A safety scanner sits behind the sensor head of a driverless truck, 1.2 m up, where racks and hands can hit it. Design a guard round it that doesn't blind it.

Datum: the top of the head's floor plate and the head's rear face.
- The floor plate and the rear face are 176 mm wide. The floor's sides run 48 mm back from the face. The guard is welded to both.
- Scanner: 80 x 80 mm, 86 mm high, its axis 44 mm behind the face.
- Its beam sweeps level, 66 mm above the floor plate. It must see 220°, centred on straight back.

The scanner is fitted from behind after welding and must come out the same way. Indoors; one per truck, 300 a year.

The guard is a hood open to the rear, so the scanner slides in and out. One strip of 2 mm DC01, laser-cut and folded four times, forms both sides and the roof.

The sides stand 82 mm high at the full 176 mm width. The roof rises to 92 mm over the scanner, which leaves 4 mm above it. The strip is 90 mm deep. The scanner's back is 44 + 40 = 84 mm behind the face, so a strip that ended with the floor plate's sides, at 48 mm, would leave its last 36 mm bare to racks and hands. This one reaches 6 mm past the scanner. The sides are welded to the floor plate over their first 48 mm; their last 42 mm stand free of it.

The beam needs a gap. A 10 mm slot, centred at 66 mm, runs from the open edge to within 8 mm of the head. Seen from the scanner's axis it begins 36 mm forward and 88 mm to the side, which is 22° past square on each side. That gives 224°, enough for the 220° asked.

The remaining 8 mm bridges keep the strip in one piece for folding and welding. After that, the head's rear face holds the roof.

The part in CadQuery (millimetres):

```python
"""Lidar guard.

The origin is the middle of the head's rear face, at the top of the floor plate; y points up and z straight back.
"""

import cadquery as cq

SHEET = 2
SHEET_R = 3
LIDAR_W = 80
LIDAR_H = 86
LIDAR_SCAN = 66
HEAD_W = 176
GUARD_H = 82
GUARD_D = 90  # 6 past the scanner's back
GUARD_ROOF = (LIDAR_W / 2 + 4, LIDAR_H + 6)  # behind the head the guard rises over the scanner


def both(half):
    """The right half of an outline, followed by its mirror image."""
    return [*half, *[(-x, y) for x, y in reversed(half)]]


def outline(foot):
    """The guard's outer outline, closed across its foot."""
    return cq.Workplane("XY").polyline(both([(HEAD_W / 2, foot), (HEAD_W / 2, GUARD_H), GUARD_ROOF])).close()


# the inside starts below the foot, so that the guard is open there
inside = outline(-5 * SHEET).offset2D(-SHEET).extrude(GUARD_D).edges("|Z and (not <Y)").fillet(SHEET_R)

guard = (
    outline(0)
    .extrude(GUARD_D)
    .edges("|Z and (not <Y)")
    .fillet(SHEET_R + SHEET)
    .cut(inside)
)

# the scan plane passes here, over 220 degrees
scan = (
    cq.Workplane("XY", origin=(0, LIDAR_SCAN, 8))
    .rect(2 * HEAD_W, 10)
    .extrude(GUARD_D - 8)
)

result = guard.cut(scan)
```
